An 18 kg battery stands in a cradle inside a mobile robot and needs holding down. Assume jolts that throw it up with 180 N.

Datum: the top of the steel tray round the battery, at the battery's middle.

- The pack is 320 mm wide across y, and its top lies at z = 47.
- The tray has M4 threads at x = 38, y = ±190.
- Handles stand on the pack's centre line and sockets on its -x side, so only x = 10 to 60 is free.
- Two foam pads, 6 mm thick and 50 mm long, will be glued under your part at y = ±130. They should be squeezed to 4.2 mm, to take up scatter in the pack's height.

It comes out at each battery change, through a hatch of 360 x 452 mm. Sixty a year, indoors and dry.

The strap has to bridge the pack, press two pads by a set amount and come off with two screws. A hat section from one strip does that: 3 mm S235, 40 mm wide, laser-cut, folded four times and zinc plated.

The pack's top at 47 mm and the pads' 4.2 mm put the strap's underside at 51.2 mm. The legs stand 336 mm apart inside, 8 mm clear of the pack on each side. The feet turn outward to the threads, and the whole strap is 404 mm long, so it passes the 452 mm hatch.

Each pad pushes up with 90 N, 60 mm inside its screw: at most 5.4 Nm on a section of 60 mm³, or 90 MPa. S235 carries that easily. At 40 mm wide the strap fills x = 18 to 58 and stays clear of the handles.

The part in CadQuery (millimetres):

```python
"""Battery strap. Its origin lies midway between the two screws, on the tray's top: x = 0 here is x = 38 from the battery's middle."""

import cadquery as cq

SIDES = (-1, 1)
UPPER_Z = 210
FLOOR_Z = 26
FLOOR_T = 8
FLOOR_TOP = FLOOR_Z + FLOOR_T
BATTERY_H = 220
CRADLE_T = 3
BATTERY_TOP = FLOOR_TOP + CRADLE_T + BATTERY_H
STRAP_W = 40
STRAP_T = 3
STRAP_Y = 168
STRAP_HOLE_Y = 190
PAD_GAP = 4.2
FREE = {3: 3.4, 4: 4.5, 5: 5.5, 6: 6.6, 8: 9, 10: 11, 12: 12.5}

rise, end = BATTERY_TOP + PAD_GAP - UPPER_Z, STRAP_HOLE_Y + 12
top, outer_y = rise + STRAP_T, STRAP_Y + STRAP_T


def is_bend(edge):
    """Whether an edge across the strap lies at a bend, not at a foot's end."""
    return abs(edge.Center().y) < end - 1


def is_outermost(edge):
    """Whether an edge lies on the strap's underside or its top."""
    return edge.Center().z < 0.01 or edge.Center().z > top - 0.01


part = (
    cq.Workplane("YZ")
    .polyline([
        (-end, 0), (-STRAP_Y, 0), (-STRAP_Y, rise), (STRAP_Y, rise), (STRAP_Y, 0), (end, 0),
        (end, STRAP_T), (outer_y, STRAP_T), (outer_y, top), (-outer_y, top), (-outer_y, STRAP_T), (-end, STRAP_T),
    ])
    .close()
    .extrude(STRAP_W / 2, both=True)
)

# The inside of each bend, then its outside
part = part.edges("|X").filter(lambda e: is_bend(e) and not is_outermost(e)).fillet(STRAP_T)
part = part.edges("|X").filter(lambda e: is_bend(e) and is_outermost(e)).fillet(2 * STRAP_T)

screw_holes = (
    cq.Workplane("XY")
    .pushPoints([(0, side * STRAP_HOLE_Y) for side in SIDES])
    .circle(FREE[4] / 2)
    .extrude(STRAP_T)
)

result = part.cut(screw_holes)
```
